In a 14.4 V battery pack, the circuit board stands close in front of bare copper straps on the cells' ends. Something must keep the two apart. Datum: the middle of the board's rear face.

- Board: 44 wide, 43 high. The straps lie 2.8 mm behind it.
- Solder pins stand 0.8 mm out of the board's rear face, up to 10.7 mm to each side and 11.7 to 15.4 mm below the middle, and must never touch the straps, even when the connector is pushed hard and the board leans back.
- Two copper tabs, 8 mm wide, come forward from the straps through the board, 5.5 mm above and below the middle.
- Between the tabs, thin leads for the cells' voltages and a thermistor run forward to five solder eyes at the board's mid-height, up to 4.4 mm to each side.
- Guides of the case grip the board's side edges from 21 mm outward, and reach 1.45 mm behind it.
- A sill of the case fills one lower corner, the right one seen from the front, beyond 19.8 mm sideways and up to 19.8 mm below the middle.
- Warm at full current; 150 a year.

Insulating the straps is half the job; the board also needs backing when the connector is pushed in. One piece does both, printed flat in PA12 by laser sintering.

A plate 1.2 mm thick, with the board's outline, lies on the straps. Two ribs, 2 mm wide and 39 mm high, stand on it 14 mm to each side and fill the rest of the 2.8 mm. They bear on the board, so it cannot lean back, and the 0.8 mm pins keep another 0.8 mm to the plate. The plate's front face ends 0.15 mm behind the case's guides, which keep it from wandering forward.

A window of 12 x 13.4 mm in the middle lets the two tabs through with 2 mm at their sides, and the leads between them. One lower corner is notched 2.8 x 2.1 mm and so clears the sill by 0.6 mm sideways and 0.4 mm above.

The model, in CadQuery:

```python
"""Cell shield. z = 0 is the plate's face on the straps, 2.8 mm behind the board's rear face; z points forward to the board, y up."""

import cadquery as cq

KEY_X = 22.3
KEY_W = 1.6
KEY_PLAY = 0.5
PACK_BOARD, PACK_BOARD_Y = (44, 43), -41.2
PACK_Z = 44.2
PACK_TOP = 91.4
PACK_WALL = 1.4
PACK_SILL = (20, 2.4)
PACK_MID = (PACK_Z + PACK_TOP) / 2
KEY_SILL_X, KEY_SILL_Z = KEY_X - KEY_W / 2 - KEY_PLAY - 1.2, PACK_Z + PACK_WALL + PACK_SILL[1]  # inner face and top of the case's sill
CELL_Y = -38.1
STRAP_T = 0.3
SHIELD_T = 1.2
TAB_W = 8
TERMINAL_Z = 5.5


def pack_board(thickness):
    """Battery board and cell shield; one corner is notched for the case's sill."""
    x, y, sill_x, sill_y = PACK_BOARD[0] / 2, PACK_BOARD[1] / 2, KEY_SILL_X - 0.6, KEY_SILL_Z + 0.4 - PACK_MID
    # the third number rounds that corner
    points = [(-x, -y, 1.5), (sill_x, -y, 0.5), (sill_x, sill_y, 1), (x, sill_y, 0.5), (x, y, 1.5), (-x, y, 1.5)]
    board = cq.Workplane("XY").polyline([p[:2] for p in points]).close().extrude(thickness)
    for px, py, radius in points:
        board = board.edges(cq.selectors.NearestToPointSelector((px, py, thickness / 2))).fillet(radius)
    return board


height = PACK_BOARD[1]
ribs = (
    cq.Workplane("XY")
    .pushPoints([(-14, 0), (14, 0)])
    .rect(2, height - 4)
    .extrude(CELL_Y - STRAP_T - PACK_BOARD_Y)
)
window = (
    cq.Workplane("XY")
    .rect(TAB_W + 4, 2 * (TERMINAL_Z + 1.2))
    .extrude(SHIELD_T)
    .edges("|Z")
    .fillet(1)
)

result = pack_board(SHIELD_T).union(ribs).cut(window)
```
